A wafer cassette elevator swings 90° on a vertical spindle. This toothed pulley turns the spindle from a motor beside it. 200 a year, for a cleanroom.

Heights are from the spindle's lower shoulder; angles run anticlockwise from its keyseat, seen from above.

- Spindle end: 16 mm diameter, 17.5 long below the shoulder, with a 5 mm key standing out 2 mm and an M6 thread in its end. Above the shoulder it is 20 mm, with a 32 mm lock nut from 2 above.
- Belt: 3 mm pitch, round teeth, 9 wide, its middle 5 below the shoulder. Ratio 5.6:1 from a flanged 20-tooth pinion.
- Torque: 3.3 N·m steady, 6 peak.
- A fixed cap begins 3 above the shoulder. Its arc slot at 26 mm radius limits the swing by a 6 mm pin that this part carries at 135°.
- A sensor flag is screwed on from below, 11 under the shoulder, by two M3 on a 54 mm circle at 16.1° and 196.1°.

The ratio gives 112 teeth, about 106 mm over the tips. I turn the pulley from 6061-T6 and anodise it. The grooves are 2 mm round, so they can be drilled along the axis before the tips are milled.

The rim is 13 mm wide for the 9 mm belt. It needs no flanges, because the pinion's flanges guide the belt. A 35 mm hub hangs 7 mm below the rim and makes the bore 18 mm long, half a millimetre more than the spindle end. A washer under the M6 screw therefore clamps the pulley against the shoulder.

At 6 N·m the key carries 6 / 0.008 = 750 N. On its 9 mm straight flank, 2 mm high, that is 42 MPa, well within the aluminium.

A recess 38 wide and 2 deep in the top clears the 20 mm spindle and its lock nut. The stop pin is pressed into a 5.98 mm hole through the rim, and the flag's two threads are 6 deep.

CAD program (FreeCAD, mm):

```python
"""Swing pulley. z = 0 is the hub's lower face, 18 below the spindle's shoulder; the keyway lies on +x."""

import math
import FreeCAD as App
import Part
from FreeCAD import Vector

UP = Vector(0, 0, 1)
DOWN = Vector(0, 0, -1)


def polar(radius, angle):
    return Vector(radius * math.cos(math.radians(angle)), radius * math.sin(math.radians(angle)), 0)


def bolt_circle(diameter, count, start=0):
    return [polar(diameter / 2, start + 360 * k / count) for k in range(count)]


def belt_centres(pitch, teeth, large, small):
    """Distance between the axes of two toothed pulleys under an endless belt."""
    straight, step = pitch * (teeth - (large + small) / 2), pitch * (large - small) / (2 * math.pi)
    centres = straight / 2
    for _ in range(40):
        lean = math.asin(step / centres)
        centres = (straight / 2 - step * lean) / math.cos(lean)
    return centres


PITCH = {2.5: 0.45, 3: 0.5, 4: 0.7, 5: 0.8, 6: 1, 8: 1.25, 12: 1.75}
DOWEL_FIT = 0.02
SPINDLE_END_D = 16
PULLEY_SHOULDER_Z = 54
KEY_W = 5
HUB_KEY_DEPTH = 2.3
STOP_PIN_R = 26
STOP_PIN_D = 6
STOP_PIN_ANGLE = 135
HTD3 = {"pitch": 3, "land": 0.38, "groove": 2, "depth": 1.28, "corner": 0.3}
SWING_TEETH = (141, 112, 20)  # belt, large pulley, small pulley
PULLEY_Z = 36
PULLEY_RIM_Z = 43
PULLEY_TOP = 56
PULLEY_HUB_D = 35
SWING_SENSOR_ANGLES = (0, 180, 270)
SWING_VANE_R = 40.5
SWING_VANE_W = 25
SWING_FLAG_CIRCLE = 54
FINGER_W = 1.6
SWING_VANE_ANGLE = SWING_SENSOR_ANGLES[2] + math.degrees(math.atan2((SWING_VANE_W - FINGER_W) / 2, SWING_VANE_R))
SWING_FLAG_SCREWS = bolt_circle(SWING_FLAG_CIRCLE, 2, SWING_VANE_ANGLE + 90)


def level(points, z):
    return [Vector(p.x, p.y, z) for p in points]


def holes(points, way, d, depth):
    return [Part.makeCylinder(d / 2, depth, at, -way) for at in points]


def drilled(points, way, d, depth):
    """Blind holes that end in the drill's point."""
    tips = [Part.makeCone(d / 2, 0, 0.3 * d, at - way * depth, -way) for at in points]
    return holes(points, way, d, depth) + tips


def tapped(points, way, d, depth, further=3):
    """Blind threads; the tap drill goes some pitches further."""
    return drilled(points, way, d - PITCH[d], depth + further * PITCH[d]) + holes(points, way, d, depth)


def pitch_radius(form, teeth):
    return teeth * form["pitch"] / (2 * math.pi)


def belt_path(form, teeth):
    """Pitch radii, centre distance, lean and length of the straight runs. The large pulley is at the origin, the small one on +y."""
    large, small, centres = pitch_radius(form, teeth[1]), pitch_radius(form, teeth[2]), belt_centres(form["pitch"], *teeth)
    lean = math.asin((large - small) / centres)
    return large, small, centres, lean, centres * math.cos(lean)


def groove_angles(form, teeth):
    """The angle of one groove of the large and of the small pulley, in mesh with the belt."""
    large, small, centres, lean, run = belt_path(form, teeth)
    return math.degrees(lean), math.degrees(lean + (-run % form["pitch"]) / small)


def groove_sizes(form, teeth):
    """Radii of the tips and of the grooves' centres, and the angle from a groove to the centre of a tooth's rounded corner."""
    tip = pitch_radius(form, teeth) - form["land"]
    centre, corner, apart = tip - form["depth"] + form["groove"] / 2, tip - form["corner"], form["groove"] / 2 + form["corner"]
    return tip, centre, math.degrees(math.acos((centre ** 2 + corner ** 2 - apart ** 2) / (2 * centre * corner)))


def toothed_face(form, teeth, start=0):
    tip, centre, mouth = groove_sizes(form, teeth)
    corner = polar(tip - form["corner"], mouth)
    outward = (corner - Vector(centre, 0, 0)).normalize()
    flank = Vector(centre, 0, 0) + outward * (form["groove"] / 2)
    middle = corner + (polar(1, mouth) - outward).normalize() * form["corner"]
    tooth = [
        Part.Arc(polar(tip, -mouth), Vector(middle.x, -middle.y, 0), Vector(flank.x, -flank.y, 0)).toShape(),
        Part.Arc(Vector(flank.x, -flank.y, 0), Vector(tip - form["depth"], 0, 0), flank).toShape(),
        Part.Arc(flank, middle, polar(tip, mouth)).toShape(),
        Part.makeCircle(tip, Vector(0, 0, 0), UP, mouth, 360 / teeth - mouth),
    ]
    return Part.Face(Part.Wire([edge.rotated(Vector(0, 0, 0), UP, start + 360 * k / teeth) for k in range(teeth) for edge in tooth]))


rim, top = PULLEY_RIM_Z - PULLEY_Z, PULLEY_TOP - PULLEY_Z

toothed = toothed_face(HTD3, SWING_TEETH[1], groove_angles(HTD3, SWING_TEETH)[0])
toothed = toothed.translated(Vector(0, 0, rim)).extrude(Vector(0, 0, top - rim))
pulley = Part.makeCylinder(PULLEY_HUB_D / 2, rim).fuse(toothed)

cuts = [Part.makeCylinder(SPINDLE_END_D / 2, top)]
cuts += holes([Vector(0, 0, top)], UP, 38, PULLEY_TOP - PULLEY_SHOULDER_Z)  # clears the lock nut
cuts.append(Part.makeBox(SPINDLE_END_D / 2 + HUB_KEY_DEPTH, KEY_W, top, Vector(0, -KEY_W / 2, 0)))
cuts += holes(level([polar(STOP_PIN_R, STOP_PIN_ANGLE)], top), UP, STOP_PIN_D - DOWEL_FIT, top - rim)
cuts += tapped(level(SWING_FLAG_SCREWS, rim), DOWN, 3, 6)

result = pulley.cut(cuts).removeSplitter()
Part.show(result)
```
